- A sheet of the fixed core of a reluctance resolver, 2.8 mm high; 2,400 sheets a year.
- Datum: the motor's axis, first tooth along x; millimetres.
- Housing: bore Ø108. A slot on the first tooth's line, 8.15 wide and reaching r60.5, must set the core's angle.
- Three clamps press on the rim; their toes reach in to r52.75.
- Rotor: eight lobes, r43.4, with flats at r41.7. The rotor must pass through axially.
- Winding: 20 coils, one to a tooth, of 0.1 wire; each is 0.6 thick, from 45.6 to 49.9 along its tooth, over insulators that overhang the steel by 0.3.
- A terminal block, 9 wide, is bonded on the first tooth's line from r52.4 to r60.6.
- Excitation at 10 kHz.

At 10 kHz the core must be thin sheet, so it is 0.35 mm electrical steel with bonding varnish. For 2,400 sheets a year I cut by laser and avoid a die. Bore and rim are cut in one clamping, since an eccentric bore would read as an angle error.

The 88 mm bore leaves 0.6 mm to the lobes and 2.3 mm to the flats. That difference makes the signal. The twenty teeth are 5 mm wide with wider shoes, and 5 mm slot mouths let the fine wire in. The slot floor at 50.5 mm clears the coils' outer ends.

The rim is 107.85 mm across, which allows for laser tolerance in the housing and gives the clamps over 1 mm to press on. An ear 8 mm wide runs out to r = 60 on the first tooth's line. It fits the housing's slot, so the core goes in at one angle, and it supports the terminal block.

The model, in FreeCAD:

```python
"""Resolver stator lamination."""

from math import cos, radians, sin, tan

import FreeCAD as App
import Part
from FreeCAD import Vector

CUT_PLAY = 0.15
SHEET_T = 0.35
SLOT_CORNER = 0.5
RESOLVER_D, RESOLVER_BORE, RESOLVER_TEETH = 108, 88, 20
RESOLVER_TOOTH_W, RESOLVER_MOUTH, RESOLVER_SHOE_R, RESOLVER_FLOOR_R = 5, 5, 45.2, 50.5
EAR_W = 8
EAR_R = 60
EAR_CORNER = 2.5


def ear(width, reach):
    """From inside the resolver's rim outward along x."""
    length = reach - RESOLVER_FLOOR_R - 1
    outline = Part.makeBox(length, width, SHEET_T, Vector(reach - length, -width / 2, 0))
    corners = [e for e in outline.Edges
               if e.BoundBox.ZLength > SHEET_T / 2 and e.CenterOfMass.x > reach - 0.01]
    return outline.makeFillet(EAR_CORNER, corners)


def slot_corners(teeth, tooth_w, shoe_r, floor_r, mouth):
    """One side of a slot that lies along x: the mouth's edge, the shoe's root and the floor's corner."""
    half = radians(180 / teeth)
    lip = ((shoe_r - mouth / 2 * sin(half)) / cos(half), mouth / 2)
    root = (shoe_r * cos(half) + tooth_w / 2 * sin(half), shoe_r * sin(half) - tooth_w / 2 * cos(half))
    return [lip, root, (floor_r, floor_r * tan(half) - tooth_w / 2 / cos(half))]


RESOLVER_SLOT = slot_corners(RESOLVER_TEETH, RESOLVER_TOOTH_W, RESOLVER_SHOE_R, RESOLVER_FLOOR_R, RESOLVER_MOUTH)


def slotted_ring(outside, bore, teeth, side):
    """A ring with inward teeth, the first along x."""
    side = [(bore / 2 - 1, side[0][1]), *side]
    points = [Vector(x, -y, 0) for x, y in side] + [Vector(x, y, 0) for x, y in side[::-1]]
    slot = Part.Face(Part.makePolygon(points + points[:1])).extrude(Vector(0, 0, SHEET_T))
    corners = [e for e in slot.Edges
               if e.BoundBox.ZLength > SHEET_T / 2 and e.CenterOfMass.x > side[-1][0] - 0.01]
    slot = slot.makeFillet(SLOT_CORNER, corners)

    axis = Vector(0, 0, 1)
    # the bore's seam lies in a slot mouth, so that every tooth tip is one face
    hole = Part.makeCylinder(bore / 2, SHEET_T).rotated(Vector(), axis, 180 / teeth)
    sheet = Part.makeCylinder(outside / 2, SHEET_T).cut(hole)
    return sheet.cut([slot.rotated(Vector(), axis, (k + 0.5) * 360 / teeth) for k in range(teeth)])


sheet = slotted_ring(RESOLVER_D - CUT_PLAY, RESOLVER_BORE, RESOLVER_TEETH, RESOLVER_SLOT)
sheet = sheet.fuse(ear(EAR_W, EAR_R)).removeSplitter()

result = sheet
Part.show(result)
```
